- Cooling water enters low on the process stand. One of these pipes takes it up beside the chamber, to where the source's hoses are coupled, and another brings it back down.
- Datum: the outer face of an upright bulkhead plate, on the lower fitting's axis.
- Lower fitting: for 12 mm tube, pointing straight out. The tube's end seats 8 mm from the datum, and the mouth is at 22 mm.
- Upper end: 65 mm out and 725 mm up, pointing up into a 12 mm fitting that grips up to 14 mm of tube.
- From 686 mm up, a sheet guard stands 46.5 mm out from the datum, behind the riser.
- Load: water at 4 bar and 3 l/min, plus the weight of the upper fitting and its hose. Nothing else supports the riser between its ends.
- 80 a year, for 40 machines.

One bend joins the two fittings, so I use a single piece of 12 x 1.5 mm tube with no joint on the way. Stainless 304 doesn't rust in the water or need paint in the cleanroom, and compression fittings grip it well.

The 9 mm bore passes 3 l/min at 50,000/63.6 = 790 mm/s, which is gentle. Pressure asks little of the wall: 0.4 x 9/(2 x 1.5) = 1.2 MPa. The wall is there for stiffness, since the pipe stands free for 725 mm and carries a fitting and its hose.

The bend has a radius of 25 mm on the centre line. From the seat at 8 mm this leaves 65 - 8 - 25 = 32 mm of straight tube. The fitting covers 14 of them, so its nut can slide back on the other 18. Up at the guard the pipe keeps 65 - 6 - 46.5 = 12.5 mm clear. It is passivated after bending.

CAD program (build123d, mm):

```python
"""Water pipe. The origin is the brief's datum; z points out from the plate, and y points up."""

from build123d import *

CUT = Mode.SUBTRACT
WATER_Y = -270
WATER_Z0 = 180
WATER_Z1 = 905
WATER_D = 12
WATER_WALL = 1.5
WATER_BEND = 25
BULKHEAD_Y = -203
BULKHEAD_T = 2
UNION_SEAT = 8
WATER_PIPE_COURSE = [(0, 0, UNION_SEAT), *((0, y, BULKHEAD_Y - BULKHEAD_T - WATER_Y) for y in (0, WATER_Z1 - WATER_Z0))]


def pipe(points, d, bore, bend):
    with BuildLine() as path:
        FilletPolyline(*points, radius=bend)
    with BuildSketch(Plane(points[0], z_dir=Vector(points[1]) - Vector(points[0]))) as section:
        Circle(d / 2)
        Circle(bore / 2, mode=CUT)
    sweep(section.sketch, path.wire())


with BuildPart() as water_pipe:
    pipe(WATER_PIPE_COURSE, WATER_D, WATER_D - 2 * WATER_WALL, WATER_BEND)

result = water_pipe.part
```
